A belt-drive shaft on a mower's cutting head needs a closed, rigid carrier that keeps vines off it and holds its two 35 x 62 x 14 bearings in line. Measured along the shaft from the head's middle, the bearings sit at 176 to 190 mm, free to slide 2 mm inward, and at 616 to 630 mm, held both ways; the shaft between them is 40 mm thick. Outside, the carrier fits a motor bell at 172 to 186 mm and two flanged housings at 212 to 240 and 608 to 636 mm, all bored 70.1 mm, while a pulley starts at 640 mm; the belt pulls up to 3 kN there, and 100 are needed a year.

Steel tube is already most of this part. A 70 x 8 mm S355 tube, 464 mm long, slips into all three bores and leaves a 54 mm bore, 7 mm clear of the shaft all round. It ends 4 mm short of the pulley. Drawn tube of this size may come 0.3 mm over or under, and the bores give only 0.1 mm, so it is ordered with its tolerance all on the plus side and turned to 70 mm at both ends, from 172 to 242 mm and from 606 to 636 mm. The first length is unbroken, as the inner housing slides over the bell's place to reach its own.

The wall follows from the bearings. Seats of 62.03 mm leave 4 mm of metal outside them and a 4 mm shoulder inside. As the bores fix the outside, a thinner wall would leave less shoulder. The belt's pull goes from the outer bearing straight into the housing round it, so the long middle carries little bending.

The outer bearing stands between its shoulder at 616 mm and a circlip in a 65 mm groove. The inner shoulder lies at 192 mm, which gives the 2 mm of float. Tube, bell and inner housing are welded first, and both seats are then ground in line.

The model, in FreeCAD:

```python
"""Cross tube."""

import FreeCAD as App
import Part
from FreeCAD import Vector

LEAD_IN = 0.8
SEAT_PLAY = 0.03
END_FLOAT = 2  # the inner bearing may slide this far inward, to its shoulder
JACK_BEARING = (35, 62, 14)
JACK_TUBE_D = 70
JACK_TUBE_WALL = 8
JACK_TUBE_X = (172, 636)
JACK_SPAN = (190, 616)
CIRCLIP = (65, 2, 2.15)

CIRCLIP_X = JACK_SPAN[1] + JACK_BEARING[2]


def make_cross_tube_blank():  # z is measured from the head's middle
    (start, end), seat, bore = JACK_TUBE_X, JACK_BEARING[1] + SEAT_PLAY, JACK_TUBE_D - 2 * JACK_TUBE_WALL
    inner, outer = JACK_SPAN[0] + END_FLOAT, JACK_SPAN[1]
    tube = Part.makeCylinder(JACK_TUBE_D / 2, end - start, Vector(0, 0, start))
    tube = tube.cut(Part.makeCylinder(bore / 2, end - start, Vector(0, 0, start)))
    tube = tube.cut(Part.makeCylinder(seat / 2, inner - start, Vector(0, 0, start)))
    tube = tube.cut(Part.makeCylinder(seat / 2, end - outer, Vector(0, 0, outer)))
    rims = [e for e in tube.Edges
            if e.BoundBox.ZLength < 0.01 and min(abs(e.CenterOfMass.z - z) for z in JACK_TUBE_X) < 0.01]
    return tube.makeChamfer(LEAD_IN, rims)


part = make_cross_tube_blank()
part = part.cut(Part.makeCylinder(CIRCLIP[0] / 2, CIRCLIP[2], Vector(0, 0, CIRCLIP_X)))

result = part
Part.show(result)
```
